- A cushion between a metal stand and the buoy that is set down on it, so that neither is scratched or jarred.
- Below it: a flat aluminium plate, 445 mm outside, to which it is glued. All positions are from its centre. Its bore has a bevel that opens to 238 mm at the top face and guides the buoy's tube.
- The plate has a window, 40 mm radially by 130 mm across with 12 mm corners, centred at radius 145 mm and at 264° from the x axis, midway between two of the stand's legs. A 12 mm wide rope slot runs outward from it to a round end centred at radius 195 mm. Both must stay open.
- Above it: a flat plastic ring, 221 mm inside and 376 mm outside, pressing with 520 N. Three screw heads sit in its underside, only 1.1 mm above the contact face, and must not touch.
- Sun, rain and salt water, −10 to 50 °C.
- 20 a year.

EPDM stands sun and salt water, and at this volume it is cut straight from sheet with no tool to pay for.

The screw heads rule out a soft foam: the pad must sink by much less than 1.1 mm. The contact area is about 57,000 mm², so the pressure is only 520 / 57,000 = 0.009 MPa. Solid rubber 3 mm thick hardly gives under that, yet still cushions the contact.

The outline follows the plate, with the same 445 mm outside, window and rope slot, so the plastic ring meets only rubber, and the hook and rope still pass.

Only the bore differs. At 242 mm it stands 2 mm back from the bevel's edge all round. The tube then slides on the metal bevel and cannot catch the rubber and peel it up.

The model, in build123d:

```python
"""Stand pad."""

from build123d import *

PAD_T = 3
RING_D = 445
PAD_BORE = 242
WINDOW_SIZE, WINDOW_R, WINDOW_CORNER = (40, 130), 145, 12  # lets the snap hook through
ROPE_SLOT_W, ROPE_SLOT_R, ROPE_SLOT_ANGLE = 12, 195, 264  # midway between two legs


def stand_outline(bore):
    with BuildSketch() as outline:
        Circle(RING_D / 2)
        Circle(bore / 2, mode=Mode.SUBTRACT)
        with PolarLocations(WINDOW_R, 1, ROPE_SLOT_ANGLE):
            RectangleRounded(*WINDOW_SIZE, WINDOW_CORNER, mode=Mode.SUBTRACT)
        with PolarLocations((WINDOW_R + ROPE_SLOT_R) / 2, 1, ROPE_SLOT_ANGLE):
            SlotCenterToCenter(ROPE_SLOT_R - WINDOW_R, ROPE_SLOT_W, mode=Mode.SUBTRACT)
    return outline.sketch


with BuildPart() as pad:
    extrude(stand_outline(PAD_BORE), amount=PAD_T)

result = pad.part
```
